Four of these bars run lengthwise in a barrow's bed, 32,000 a year, between two level cross members of 22 mm square steel tube whose facing walls are 313 mm apart. Measured from the rear wall, a 25 mm square socket is welded under each bar from 88 to 236 mm; it holds an arm of the wheel fork. Over a kerb the wheel pushes up on that arm with 700 N, at 395 mm from the same datum, beyond the front cross member. Boxes also rest on the bars, and the barrow is used in rain and mud.

Taken as hinged at its ends, the bar pushes the front cross member up with 700 x 395 / 313 = 883 N. The worst section is at the socket's front end, 77 mm from that member: 68 N m. S355 tube of 22 x 22 x 1 mm, with a modulus of 535 mm³, sees 127 MPa there.

The 22 mm size also matches the cross members, so the square-sawn ends meet them over their full height and the tops lie level.

Welding closes both ends, so the bar needs a vent. At mid-length the socket would cover it. I drill 3 mm through the bottom wall at 291 mm from the rear end, which is 55 mm ahead of the socket and 22 mm from the front end.

CAD program (CadQuery, mm):

```python
"""Bed bar."""

import cadquery as cq

TUBE = 22
WALL = 1
CORNER = 2
VENT = 3
FRONT_X = -54
MIDDLE_X = -389
BAR_LENGTH = FRONT_X - MIDDLE_X - TUBE

BAR_HOLES = [(BAR_LENGTH - TUBE, VENT)]

bore = (
    cq.Workplane("YZ")
    .rect(TUBE - 2 * WALL, TUBE - 2 * WALL)
    .extrude(BAR_LENGTH)
    .edges("|X")
    .fillet(CORNER - WALL)
)

tube = (
    cq.Workplane("YZ")
    .rect(TUBE, TUBE)
    .extrude(BAR_LENGTH)
    .edges("|X")
    .fillet(CORNER)
    .cut(bore)
)

for x, d in BAR_HOLES:
    tube = tube.cut(cq.Workplane("XY").center(x, 0).circle(d / 2).extrude(-TUBE))

result = tube
```
